The robot's front left corner needs a blue marker light that people notice from ahead and from the side. The cover there is 3 mm plastic round an upright axis: 125 mm outside radius at 148 mm above the floor, growing downward by 2.6 degrees of draft. Its slot is cut straight through along a line 52 degrees left of straight ahead. Seen along that line, with distances across counted from the axis and positive towards the robot's side, the slot's corners are −72 and 63 at height 129, and 77 and −69 at height 145, with 3.5 mm radii. Behind it goes a self-adhesive LED strip, 10 mm wide and 2.5 thick, centred at height 137 and bent round the same axis. Design what fills the slot and carries the strip. Sixty a year.

The piece follows a drafted corner on one side and a straight-cut slot on the other, a poor shape for sheet and too few a year for a mould. I print it in blue translucent resin.

A plug fills the slot with 0.3 mm of gap all round and stands 0.8 mm proud of the cover. Behind it a flange runs from height 124 to 146, overlaps the slot, and follows the cover's inside with 0.15 mm left for adhesive. Below the slot it overlaps by 5 mm, and most of the bond lies there.

The back is a plain cylinder at 119 mm radius, so the LED strip bends one way only and sticks flat. Between strip and outer face lie about 7 mm of resin, which spread the separate LEDs into a band.

CAD program (build123d, mm):

```python
"""Left lens."""

import math
from build123d import *

CORNER_R = 125
LIP_Z = 50
CREASE_Z = 148
COVER_T = 3
DRAFT = 2.6
LIP = 3
HEAD_LIGHT = (52, (15.5, 90), [(-72, 129), (63, 129), (77, 145), (-69, 145)])  # aim, arc of its lens, and slot (across, z)
LENS_BACK = -6
UP = (0, 0, 1)


def outline(corners, plane=Plane.XY, r=0, shrink=0):
    with BuildSketch(plane) as sketch:
        with BuildLine():
            Polyline(*corners, close=True)
        make_face()
        if shrink:
            offset(amount=-shrink, kind=Kind.INTERSECTION)
        if r:
            fillet(sketch.vertices(), r)
    return sketch.sketch


def radial(centre, angle, r=0):
    """An upright plane whose x runs outward from a centre, and starts r from it."""
    out = Vector(math.cos(math.radians(angle)), math.sin(math.radians(angle)))
    return Plane(Vector(*centre) + out * r, x_dir=out, z_dir=out.cross(Vector(UP)))


def flare(z):
    """How far the skirt stands outside the crease at that height."""
    return (CREASE_Z - z) * math.tan(math.radians(DRAFT)) + LIP * (z <= LIP_Z)


def across(centre, angle):
    """An upright plane through a centre that looks outward at that angle."""
    out = radial(centre, angle).x_dir
    return Plane((*centre, 0), x_dir=Vector(UP).cross(out), z_dir=out)


def light_slot(light, centre, side, shrink=0):
    aim, _, slot = light
    return outline([(side * u, z) for u, z in slot], across(centre, side * aim), 3.5 - shrink, shrink)


light = HEAD_LIGHT
side = 1

_, (first, last), slot = light
low, high = slot[0][1] - 5, slot[2][1] + 1
start, axis, arc = radial((0, 0), side * first, CORNER_R), Axis((0, 0, 0), (0, 0, side)), last - first
with BuildPart() as part:
    revolve(outline([(LENS_BACK + 1, low), (flare(low) + 0.8, low), (flare(high) + 0.8, high), (LENS_BACK + 1, high)], start), axis, arc)
    extrude(light_slot(light, (0, 0), side, 0.3), 2 * CORNER_R, mode=Mode.INTERSECT)
    revolve(outline([(LENS_BACK, low), (flare(low) - COVER_T - 0.15, low), (flare(high) - COVER_T - 0.15, high), (LENS_BACK, high)], start), axis, arc)

result = part.part
```
